- Ends the upward travel of a sliding sleeve on a vertical post, and covers the post's end.
- The post is 21.9 mm in diameter, with a flat top and an M5 thread 12 mm deep on its axis.
- The sleeve is 25 mm square outside with a 22 mm bore, and comes up against the cap from below by hand.
- Hands and sleeves brush past it, and a 100 N sideways knock can land on it.
- The cap comes off with a hand tool when the arm is taken away.
- Indoor use; 12 a year.

A plain disc does both jobs if it stands out past the sleeve's bore. At 25 mm diameter it covers 1.5 mm of the sleeve all round the 22 mm bore, and it doesn't project beyond the sleeve's flats.

It is turned from 6061 bar and parted off, then anodised black. The height is 7 mm, enough to sink a countersunk M5 head flush and keep about 4 mm of plain hole under the cone. A 16 mm screw then has 9 mm in the post's thread. With no head standing up, nothing catches a hand, and a hex key removes it.

The upper edge has a 1 mm chamfer for the same reason. The lower edge stays square, as that face is the stop.

The part in CadQuery (millimetres):

```python
"""Post cap."""

import cadquery as cq

CLEAR = {3: 3.4, 4: 4.5, 5: 5.5, 6: 6.6}
CAP_SINK = 11.3
CAP_D = 25
CAP_HIGH = 7

result = (
    cq.Workplane("XY")
    .circle(CAP_D / 2)
    .extrude(CAP_HIGH)
    .faces(">Z")
    .chamfer(1)
    .faces(">Z")
    .workplane(origin=(0, 0, CAP_HIGH))
    .cskHole(CLEAR[5], CAP_SINK, 90)
)
```
